A driverless orchard sprayer has a floor of ten cross beams, each of 50 x 50 mm tube. This part joins the beams' ends along one flank and carries the feet of the body posts.
- Distances run forward from the rear wall's inner face. The beams are centred between 25.5 and 2,748.5 mm, at most 473 mm apart.
- The nose panels begin at 2,775.5 mm and must not be touched.
- Four posts, 30 mm deep across the body, stand on it. Deck sheets lie on the beams and run onto it, so all tops are level.
- A person may step on it anywhere: 1 kN.
- It is exposed to mud, crop chemicals and washing down.
- 120 are needed a year.

The part is a straight tie with welded neighbours all along it, so a sawn length of box tube does the job, with a plate welded into each end. I take 50 x 50 x 2 in S235. The same 50 mm height as the floor beams makes the tops level without packing, and the flat inner face lets each beam butt against it square.

The step load is worst midway in the 473 mm gap: 1,000 N × 473 / 4 = 118 N m. With its rounded corners the tube's section modulus is 5,660 mm³, so the stress is 21 MPa, and a 2 mm wall is enough. The 50 mm top is wide enough for a post 30 mm deep.

The length is 2,773.5 mm, which leaves 2 mm to the nose panels. There are no holes: everything fixed to it is welded, and the tube is painted with the frame. Through open ends, though, mud, crop chemicals and wash water would get at the bare steel inside, where the paint doesn't reach. So a plate of 44 x 44 x 3 mm, also S235, closes each end. It goes into the 46 mm bore with 1 mm to spare all round, and is set 3 mm in and welded all round, so that the weld lies in the recess and adds nothing to the length.

CAD program (build123d, mm):

```python
"""Sill."""

from build123d import *

Z = Vector(0, 0, 1)
FLOOR = (50, 50, 2)
SKIN = 1.5
HOOP = (30, 60, 3)
HOOP_YS = (SKIN + 30, 1010, 2070, 2745)
SEAM = 2
NOSE_REAR = HOOP_YS[3] + HOOP[1] / 2 + SEAM
END_PLATE_T, END_PLATE_IN = 3, 3  # plates of 44 x 44 close the ends: thickness, and how far in they are set, for their welds


def drill(d, places, depth, frame):
    """Holes under screws, in a piece that stands at frame."""
    with Locations(*[frame.inverse() * p * Pos(0, 0, 1) for p in places]):
        Cylinder(d / 2, depth + 1, align=(Align.CENTER, Align.CENTER, Align.MAX), mode=Mode.SUBTRACT)


def box_tube(section, length, mitres=(0, 0)):
    """Box tube along z, with its ends sawn at these angles."""
    w, h, wall = section
    with BuildSketch(Plane.XY.offset(-w)) as sketch:
        RectangleRounded(w, h, 2 * wall)
        RectangleRounded(w - 2 * wall, h - 2 * wall, wall, mode=Mode.SUBTRACT)
    extrude(sketch.sketch, length + 2 * w)
    saw_ends(length, mitres)


def saw_ends(length, mitres):
    for z, mitre, keep in zip((0, length), mitres, (Keep.TOP, Keep.BOTTOM)):
        split(bisect_by=Plane((0, 0, z), z_dir=Z.rotate(Axis.Y, -mitre)), keep=keep)


section = FLOOR
length = NOSE_REAR - SEAM - SKIN
mitres = (0, 0)
drilled = ()
frame = None

with BuildPart() as tube:
    box_tube(section, length, mitres)
    for d, places, depth in drilled:
        drill(d, places, depth, frame)
    # Each plate is drawn with the weld that fills the gap round it
    with Locations(*[(0, 0, z) for z in (END_PLATE_IN + END_PLATE_T / 2, length - END_PLATE_IN - END_PLATE_T / 2)]):
        Box(section[0] - 2 * section[2], section[1] - 2 * section[2], END_PLATE_T)

result = tube.part
```
